This part holds a frameless motor over the reducer in an exoskeleton's knee.

Datum: the top face of the reducer's base, z outward along the knee axis.

- Base: a 52.5 bore, 5 deep, and M3 threads on a 40.7 radius at 45, 135, 230 and 310°.
- Rotor bearing: 12 × 21 × 5, its outer ring from z = -4.8 to 0.2. This bearing locates the rotor.
- Stator: 70 across, from z = 7.5 to 17.5. Its windings, 66 across, reach 5 mm beyond each end.
- Rotor: 49.8 across in a 51 stator bore. Its cup turns from z = 2.5 upward, on a 14.5 shaft.
- Cover: 89 inside. Motor leads pass down to the base at 90°, inside the cover.

The motor gives 2.1 N m at peak and must shed its heat. It must go back the same way round after service. 400 a year.

The air gap is only (51 - 49.8) / 2 = 0.6 mm, so stator seat, bearing seat and spigot must share one axis. Turning gives that in two clampings, since the stator's seat opens outward and the other two face the base. The stator's seat and the outside come first. Spigot and bearing seat follow together, with the outside held in soft jaws bored in place, true to 0.02. 6061-T6 machines well and leads the stator's heat away.

The 52.49 spigot centres the part in the base. The bearing's seat is 21.02, for retaining compound, with an 18 mm shoulder above it. The stator is bonded in a 70.05 bore over 8 mm of its length. At 2.1 N m the bond sees only 0.03 MPa. The wall round it is 2 mm.

The floor's top lies at z = 1.5, which leaves 1 mm under both the rotor's cup and the windings. A ring recess inside the spigot takes out metal that carries nothing.

Milling then cuts the 88 mm flange back to four ears, 2.5 thick, each with an M3 clearance hole. The leads run down between them. The ears' uneven angles allow one position only.

CAD program (FreeCAD, mm):

```python
"""Motor housing. The base's top face, the brief's datum, lies at z = 31.5 here."""

import math
import FreeCAD as App
import Part
from FreeCAD import Vector


def polar(r, angle):
    return (r * math.cos(math.radians(angle)), r * math.sin(math.radians(angle)))


CLEARANCE = {2: 2.4, 3: 3.4, 4: 4.5, 5: 5.5}
PILOT = 0.01  # least play of each pilot of the reducer, fine-turned to H6/g5; the open base is dialled true on the flexspline, to 0.02, before it is screwed tight
WAVE_TOP = 26.2
B6801 = (12, 21, 5, 14.9)
UPPER_BEARING_Z = WAVE_TOP + 0.5
STATOR_OD = 70
STATOR_Z = 39
WINDING_OD = 66
HUB_BORE = 52.5
BASE_OD, BASE_WAIST, BASE_TOP = 88, 75, 31.5  # the base carries the circular spline, and the mesh shows through its bore
MOTOR_OD, MOTOR_Z, MOTOR_FLOOR, MOTOR_TOP, MOTOR_RECESS_Z = 74, 27, 33, 47.5, 29  # the motor's housing
EAR_W = 9
EAR_R = 40.7
EAR_TOP = 34
EAR_ANGLES = (45, 135, 230, 310)
MOTOR_SCREWS = [polar(EAR_R, angle) for angle in EAR_ANGLES]
BOND = 0.02  # play of a seat that takes retaining compound


def chamfered(profile):
    """A turned profile's corners as points on the XZ plane, with its chamfers cut."""
    points, corners = [], [Vector(p[0] / 2, 0, p[1]) for p in profile]
    for k, (p, c) in enumerate(zip(profile, corners)):
        near = (corners[k - 1], corners[(k + 1) % len(corners)])
        points += [c + (n - c).normalize() * p[2] for n in near] if len(p) > 2 else [c]
    return points


def turn(profile):
    """Revolves a profile into a solid."""
    points = chamfered(profile)
    section = Part.Face(Part.makePolygon(points + points[:1]))
    return section.revolve(Vector(0, 0, 0), Vector(0, 0, 1), 360)


def posts(points, d, z0, z1):
    return [Part.makeCylinder(d / 2, z1 - z0, Vector(x, y, z0)) for x, y in points]


UPPER_BEARING_TOP = UPPER_BEARING_Z + B6801[2]
MOTOR_PROFILE = [(B6801[1] + BOND, MOTOR_Z, 0.3), (HUB_BORE - PILOT, MOTOR_Z, 0.5), (HUB_BORE - PILOT, BASE_TOP), (BASE_OD, BASE_TOP), (BASE_OD, EAR_TOP), (MOTOR_OD, EAR_TOP),
                 (MOTOR_OD, MOTOR_TOP, 0.3), (STATOR_OD + 0.05, MOTOR_TOP, 0.5), (STATOR_OD + 0.05, STATOR_Z), (WINDING_OD + 2, STATOR_Z), (WINDING_OD + 2, MOTOR_FLOOR),
                 (18, MOTOR_FLOOR), (18, UPPER_BEARING_TOP), (B6801[1] + BOND, UPPER_BEARING_TOP)]


def ring(outer, inner, z0, z1):
    base = Vector(0, 0, z0)
    return Part.makeCylinder(outer / 2, z1 - z0, base).cut(Part.makeCylinder(inner / 2, z1 - z0, base))


def motor_recess():
    return ring(HUB_BORE - 4, B6801[1] + 5, MOTOR_RECESS_Z, MOTOR_FLOOR)


def motor_ears():
    """Base and motor housing meet on four ears; the leads run down between them."""
    height = EAR_TOP - BASE_TOP
    waist = Part.makeCylinder(BASE_WAIST / 2, height, Vector(0, 0, BASE_TOP))
    waist.rotate(Vector(0, 0, 0), Vector(0, 0, 1), EAR_ANGLES[0])  # the seam lies inside an ear
    bars = []
    for angle in EAR_ANGLES:
        bar = Part.makeBox(BASE_OD / 2 + 2, EAR_W, height, Vector(0, -EAR_W / 2, BASE_TOP))
        bar.rotate(Vector(0, 0, 0), Vector(0, 0, 1), angle)
        bars.append(bar)
    ears = waist.multiFuse(bars).removeSplitter()
    corners = [e for e in ears.Edges
               if abs(math.hypot(e.CenterOfMass.x, e.CenterOfMass.y) - BASE_WAIST / 2) < 0.01]
    return ears.makeFillet(5.2, corners)


def between_ears():
    disc = Part.makeCylinder(BASE_OD / 2 + 1, EAR_TOP - BASE_TOP, Vector(0, 0, BASE_TOP))
    return disc.cut(motor_ears())


housing = turn(MOTOR_PROFILE)
housing = housing.cut(between_ears())
housing = housing.cut(motor_recess())
for screw in posts(MOTOR_SCREWS, CLEARANCE[3], BASE_TOP, EAR_TOP):
    housing = housing.cut(screw)

result = housing.removeSplitter()
Part.show(result)
```
